- Job: the chassis floor of an indoor robot car. It joins wheels, steering, battery and the tower of decks.
- Datum: middle of the rear axle; x right, y forward, mm.
- Tower posts, M3: (±47, -26), (±30, 170). They press down with 40 N in all.
- Motor brackets, M3, feet underneath: x ±25 and ±46, y ±15. Their uprights start at x = ±55.5, with a 2 mm inside bend.
- Kingpins, M2.5: (±48.5, 140). Keeper posts, M2.5: (±34, 135), (±34, 145). On each side a 1.5 mm stainless keeper plate, 20 above the floor plate, ties the kingpin's top to those of its two posts.
- Servo bracket, M3: (±24, 152), (±24, 162). Bumper, M3: (±27, 183).
- Battery 86 x 48, centred at y = 51, under a 20 mm strap. Charging socket, 10 across, along y = 83.5, tied at x = 24.5 and 31.
- Front tyres, 65 x 26, centred 30 outboard of the kingpins, turn up to 24° each way. Bumps of 40 N.
- 1,500 a year.

Every neighbour bolts or straps to a flat face, so this is a flat plate: 2 mm aluminium 6061-T6, laser cut and anodised. Holes and slots cost no tooling.

The outline follows the neighbours. The rear is 107 mm wide and stops at the start of the brackets' bends. Ahead of the battery it narrows to 70 mm, because the turned front tyres swing in to about 52 mm from the centre line. An ear reaches out under each kingpin.

The ear is the weakest place. A 40 N bump at the tyre's middle acts 44.5 mm from the keeper posts: 1,780 N mm on 26 mm of net width, or 102 MPa against a yield of about 275. Between posts and kingpin, where the ear is narrower, the keeper plate above shares the bending. At rest the 70 mm neck sees 20 N x 30 mm, only 13 MPa.

Two 24 x 3 mm slots take the battery strap and four small ones the cable ties. M3 holes are 3.4 mm and M2.5 holes 2.9 mm, which leaves play for bent brackets. There is also a 20 x 3 mm slot and a 2 mm hole on each side.

The part in CadQuery (millimetres):

```python
"""Base plate."""

import cadquery as cq

SIDES = (1, -1)  # right, left
CUT_CLEAR = {2.5: 2.9, 3: 3.4}  # medium clearance holes, in cut and bent sheet


def both_sides(points):
    return [(side * x, y) for side in SIDES for x, y in points]


WHEELBASE = 140
KINGPIN_X = 48.5
SHEET = 2
REAR_POSTS, FRONT_POSTS = both_sides([(47, -26)]), both_sides([(30, 170)])
POSTS = REAR_POSTS + FRONT_POSTS
BASE_OUTLINE = [(53.5, -31, 5), (53.5, 67, 10), (47, 87, 10), (35, 104, 6), (35, 124, 4), (54, 136, 5), (54, 144, 5),
                (35, 156, 4), (35, 192, 6)]
BASE_SLOT_AT, BASE_SLOT, BASE_HOLE_AT, BASE_HOLE_D = (41.5, 52), (20, 3), (48.5, 54), 2
BRACKET_BOLTS = [(x, y) for x in (25, 46) for y in (-15, 15)]
KEEPER_HOLES = [(0, 0), (-14.5, 5), (-14.5, -5)]
SERVO_Y = 128
SERVO_EAR_Y = 10
SERVO_EAR_T = 2.5
SERVO_BRACKET_Y = SERVO_Y + SERVO_EAR_Y + SERVO_EAR_T
SERVO_BOLTS = both_sides([(24, 11.5), (24, 21.5)])
BUMPER_BOLTS = both_sides([(27, 183)])
BATTERY = (86, 48, 25)
BATTERY_Y = 51
STRAP_W, STRAP_T = 20, 1.2
CHARGING_MOUTH = (47, 83.5)
CHARGING_D = 10
CHARGING_TIES_X = (24.5, 31)
TIE_SLOT = (3.5, 2)
TIE_SLOT_R = 0.5


def symmetric_plate(half, thickness):
    """A polygonal plate with rounded corners, from its right half."""
    corners = half + [(-x, y, r) for x, y, r in reversed(half)]
    body = cq.Workplane("XY").polyline([(x, y) for x, y, _ in corners]).close().extrude(thickness)
    for x, y, r in corners:
        body = body.edges("|Z").edges(cq.selectors.NearestToPointSelector((x, y, thickness / 2))).fillet(r)
    return body


def keeper_points(holes):
    return both_sides([(KINGPIN_X + x, WHEELBASE + y) for x, y in holes])


bolts = POSTS + both_sides(BRACKET_BOLTS) + BUMPER_BOLTS + [(x, SERVO_BRACKET_Y + y) for x, y in SERVO_BOLTS]
strap_slots = [(0, BATTERY_Y + side * (BATTERY[1] + STRAP_T) / 2) for side in SIDES]
tie_slots = [(x, CHARGING_MOUTH[1] + side * (CHARGING_D + TIE_SLOT[1]) / 2) for x in CHARGING_TIES_X for side in SIDES]

result = (
    symmetric_plate(BASE_OUTLINE, SHEET)
    .faces(">Z")
    .workplane(origin=(0, 0, 0))
    .pushPoints(bolts)
    .hole(CUT_CLEAR[3])
    .pushPoints(keeper_points(KEEPER_HOLES))
    .hole(CUT_CLEAR[2.5])
    .pushPoints(strap_slots)  # for the battery's strap
    .slot2D(STRAP_W + 4, 3)
    .cutThruAll()
    .pushPoints(tie_slots)
    .rect(TIE_SLOT[0] - 2 * TIE_SLOT_R, TIE_SLOT[1] - 2 * TIE_SLOT_R)
    .offset2D(TIE_SLOT_R)
    .cutThruAll()
    .pushPoints(both_sides([BASE_SLOT_AT]))
    .slot2D(*BASE_SLOT, angle=90)
    .cutThruAll()
    .pushPoints(both_sides([BASE_HOLE_AT]))
    .hole(BASE_HOLE_D)
)
```
